At the back of a rectifier this part holds a 92 mm fan, 105 g, lets its air out at 14 litres a second and keeps a 12 mm finger from the blades. Fan and guard must leave the case together, from outside, through a 94 x 94 opening in the rear plate. With the fan's axis as datum, its mounting holes are at 41.25 each way and take 4.8 mm screws; its bore is 89 in diameter and its hub 34; the plate offers M3 threads at 52 to either side, 30 up and down. A connector above and another beside it limit the room to 102 high and 118 wide. We need 3,000 a year.

If the fan is screwed to the grille and the grille to the plate, four screws free both. So the grille is a flat sheet, 114 x 100, that covers the 94 opening by 10 at the sides and 3 at top and bottom. Its 3.4 holes for the plate's screws lie in the wide side margins; the fan's screws pass 5.3 holes.

The air leaves through 137 square holes of 5 mm, too small for a finger. Their rows are 5 to 13 long and follow the round bore, since holes beyond it would pass no air. Thirteen lie wholly behind the hub, which leaves at most 124 x 25 = 3,100 mm² and an air speed of about 4.5 m/s.

The webs are 1.5 wide, equal to the thickness of the sheet, the least I allow for clean punching. DC01 steel 1.5 thick is turret punched and zinc plated; with no bends it needs no further forming.

CAD program (CadQuery, mm):

```python
"""Fan grille."""

import cadquery as cq

T = 1.5
CLEAR_M3 = 3.4
FAN_HOLES = 82.5
FAN_CLEAR = 5.3
GRILLE, GRILLE_HOLE, GRILLE_PITCH, GRILLE_ROWS = (114, 100), 5, 6.5, (5, 9, 11, 11, 13, 13, 13, 13, 13, 11, 11, 9, 5)
GRILLE_SCREWS = [(x, z) for x in (-52, 52) for z in (-30, 30)]

grille_holes = [
    ((column - (count - 1) / 2) * GRILLE_PITCH, (row - len(GRILLE_ROWS) // 2) * GRILLE_PITCH)
    for row, count in enumerate(GRILLE_ROWS)
    for column in range(count)
]

result = (
    cq.Workplane("XY")
    .rect(*GRILLE)
    .pushPoints(grille_holes)
    .rect(GRILLE_HOLE, GRILLE_HOLE)
    .pushPoints([(x, y) for x in (-FAN_HOLES / 2, FAN_HOLES / 2) for y in (-FAN_HOLES / 2, FAN_HOLES / 2)])
    .circle(FAN_CLEAR / 2)
    .pushPoints(GRILLE_SCREWS)
    .circle(CLEAR_M3 / 2)
    .extrude(-T)
)
```
